The roof lid of a mobile robot is a 1.9 mm steel sheet that hinges at its front edge. Two stiffeners run fore and aft beneath it, and one also takes the lid's gas spring. Sizes are in mm behind the hinge seam and below the lid's underside.

- The underside is flat to 345.6, then falls at 21.4° for another 125.
- A sealing lap under the seam reaches back to 7.5.
- A cross tube of the frame lies under the slope, parallel to it. Its upper face is 18.7 below the sheet, from 55 to 80 down the slope.
- The gas spring's lug is fixed beside the stiffener at 124. The lid weighs about 6 kg, and its centre is at 240.
- A cross brace, 24 deep, joins the two at 190.
- 120 a year.

A flat rib on edge is stiff for its weight, though a folded one with a lower flange would be stiffer, and its top can follow the lid's kink in one cut. I laser cut it from 4.76 mm S235 and weld it under the sheet.

It is 24 mm deep over the flat part, the same as the brace. If one rib alone held the lid's 59 N, 116 mm behind the gas spring, 6.8 Nm, it would see 15 MPa.

The ends are shaped by what lies below. At the front the rib starts 10 mm behind the seam, 2.5 mm clear of the lap, and grows from 14 to 24 mm over the first 40 mm, since there is little bending near the hinge. At the back, full depth would run into the cross tube, only 18.7 mm under the sheet. So the rib tapers to 8 mm at its end and passes the tube with about 4 mm to spare. Corners are rounded by 3 mm.

The part in build123d (millimetres):

```python
"""Lid rib, drawn flat and measured from the robot's zero point: x runs to the rear, with the hinge seam at 450, and y runs up, with the lid's flat underside at 708.1."""

from math import atan2, tan
from build123d import *

SKIN = 1.9  # hood, lid, nose and rear panel
WEB = 4.76
TUBE = 25.4
ROOF = 710
ROOF_END, REAR_Y, REAR_TOP = 796, 921, 661
RIB_H = 24
LID_SEAM = 450
LAP_REACH = 7.5
DRIVE_Y = 528
CASTER_Y = (DRIVE_Y - 420, DRIVE_Y + 290)
BAY = 190  # length of a caster bay
WALL_Y = [y + s * (BAY + WEB) / 2 for y in CASTER_Y for s in (-1, 1)]  # middles of the four plates that stand across
FRAME_REAR = WALL_Y[3] + WEB / 2

fall = (ROOF - REAR_TOP) / (REAR_Y - ROOF_END)
top, front, rear = ROOF - SKIN, LID_SEAM + LAP_REACH + 2.5, FRAME_REAR - TUBE - 10
crest = ROOF_END - SKIN * tan(atan2(fall, 1) / 2)
end = top - (rear - crest) * fall
with BuildPart() as p:
    with BuildSketch() as s:
        Polygon((front, top), (front, top - 14), (front + 40, top - RIB_H), (crest, top - RIB_H), (rear, end - 8), (rear, end), (crest, top), align=None)
        fillet(s.vertices(), 3)
    extrude(amount=WEB)

result = p.part
```
